A bedside clock of 310 g must stay put on painted or varnished furniture while a child presses a button at its back with 1.6 N, 15.1 mm above the table. Design what it stands on: the seat is a flat face 1.5 mm above the table, inside an oval of 92 x 69 mm (superellipse, exponent 2.6). It is the floor of a recess 0.5 mm deep, which the base gets to suit the foot's outline, with 0.2 mm of play all round. Keep clear of a label recess of 41 x 25 mm, centred 4 mm behind the middle, and of a 4.4 mm wide air slot that runs from 39.5 mm left of the middle out to the left edge. The clocks number 30,000 a year.

To hold 1.6 N under a weight of 3.04 N, the foot needs a friction of 0.53. Rubber can give that on a clean surface; dust is the risk, to be tested. EPDM in a non-staining grade suits varnish.

One ring near the edge is quicker to place than separate pads and gives the widest stance. Its front edge lies 33.8 mm from the middle, so the clock tips only at 3.04 x 33.8 / 15.1 = 6.8 N. The outline is 90.6 x 67.6 mm outside and 76.6 x 53.6 mm inside, well clear of the label.

A 12 mm gap on the left leaves 3.8 mm free on each side of the air slot. The ring is a flat 1.5 mm thick, so it is die-cut from sheet with adhesive already on it.

The model, in build123d:

```python
"""Foot ring. Self-adhesive, in a recess of the base; open on the left, at the air slot"""

import math
from build123d import *

WIDTH = 103
DEPTH = 80  # front to back
PLAN_N = 2.6  # fullness of the oval plan; 2 is an ellipse
RING_OUT = 6.2
RING_IN = 13.2
RING_T = 1.5
RING_GAP = 12


def oval(inset, z=0, shrink=1):
    """The clock's plan, WIDTH x DEPTH at its widest, drawn smaller by inset all round; shrink stays 1 for this part."""
    n, points = 2 + (PLAN_N - 2) * shrink, []
    for k in range(32):
        c, s = math.cos(k * math.pi / 16), math.sin(k * math.pi / 16)
        r = shrink * (abs(c) ** n + abs(s) ** n) ** (-1 / n)
        points.append(Vector((WIDTH / 2 - inset) * r * c, (DEPTH / 2 - inset) * r * s, z))
    return Face(Wire([Edge.make_spline(points, periodic=True, parameters=list(range(33)))]))


def ring_outline(grow=0):
    with BuildSketch() as ring:
        add(oval(RING_OUT - grow))
        add(oval(RING_IN + grow), mode=Mode.SUBTRACT)
        Rectangle(WIDTH, RING_GAP - 2 * grow, align=(Align.MAX, Align.CENTER), mode=Mode.SUBTRACT)
    return ring.sketch


with BuildPart() as ring:
    extrude(ring_outline(), amount=RING_T, dir=(0, 0, 1))

result = ring.part
```
